A polished stainless hinge leaf is clamped to the outside of an 8 mm glass panel by two M5 countersunk screws, and this piece takes their heads on the shower side. Measured from the panel's free edge, the screws are 21 and 47 mm in, at the middle of the leaf's 45 mm height; the leaf covers the glass up to 55 mm in, and its shoulder stands 2 mm beyond the edge, reaching 6.5 mm above the glass on this side. Each screw pulls with 2,500 N through a gasket squeezed to 0.8 mm. A moving door clamp passes 8 mm from the glass, so nothing may stand out that far. With two hinges a set, 40,000 are needed yearly.

The piece is seen right beside the leaf, so I give it the same metal and polish: investment-cast stainless steel 304, then drilled and countersunk.

It covers the same glass as the leaf, 45 mm high and 56.5 mm long, and stops 0.5 mm short of the leaf's shoulder so that the two never bind while the screws draw up. At 5.7 mm thick, on its 0.8 mm gasket, it ends flush with the shoulder and leaves 1.5 mm to the passing door clamp.

The holes are 5.5 mm, with 90° countersinks 11.2 mm across that sink the heads flush. The cone is 2.85 mm deep, half the thickness, so a full ring of metal remains under each head. The face on the gasket is plain and flat, and the whole screw force goes into squeezing the glass.

The model, in CadQuery:

```python
"""Backing plate: x = 0 is the hinge's pivot axis, 17 mm beyond the panel's free edge, and z = 0 is the face on the gasket."""

import cadquery as cq

GLASS = 8
PANEL_EDGE = 551
SQUEEZED = 0.8
EDGE_PAD_T = 2
PIVOT_X = 568
HINGE_H = 45
EAR_R = 10.5
LEAF_L = 72
GLASS_HOLE, GLASS_WEB = 10, 2 * GLASS  # EN 12150 webs between the holes and to the edge; a pair's pitch holds 0.3
M5_CLEAR = 5.5
M5_CSK = 11.2
SEAT_Y = GLASS / 2 + SQUEEZED
SHOULDER = PIVOT_X - PANEL_EDGE - EDGE_PAD_T
BOSS_XS = [PANEL_EDGE - PIVOT_X + GLASS_HOLE / 2 - n * (GLASS_WEB + GLASS_HOLE) for n in (1, 2)]
BACKING_L, BACKING_T = LEAF_L - SHOULDER - 0.5, EAR_R - SEAT_Y

plate = (
    cq.Workplane("XY", origin=(-LEAF_L, 0, 0))
    .box(BACKING_L, HINGE_H, BACKING_T, centered=(False, True, False))
    .faces(">Z")
    .workplane(origin=(0, 0, 0))
    .pushPoints([(x, 0) for x in BOSS_XS])
    .cskHole(M5_CLEAR, M5_CSK, 90)
)

result = plate
```
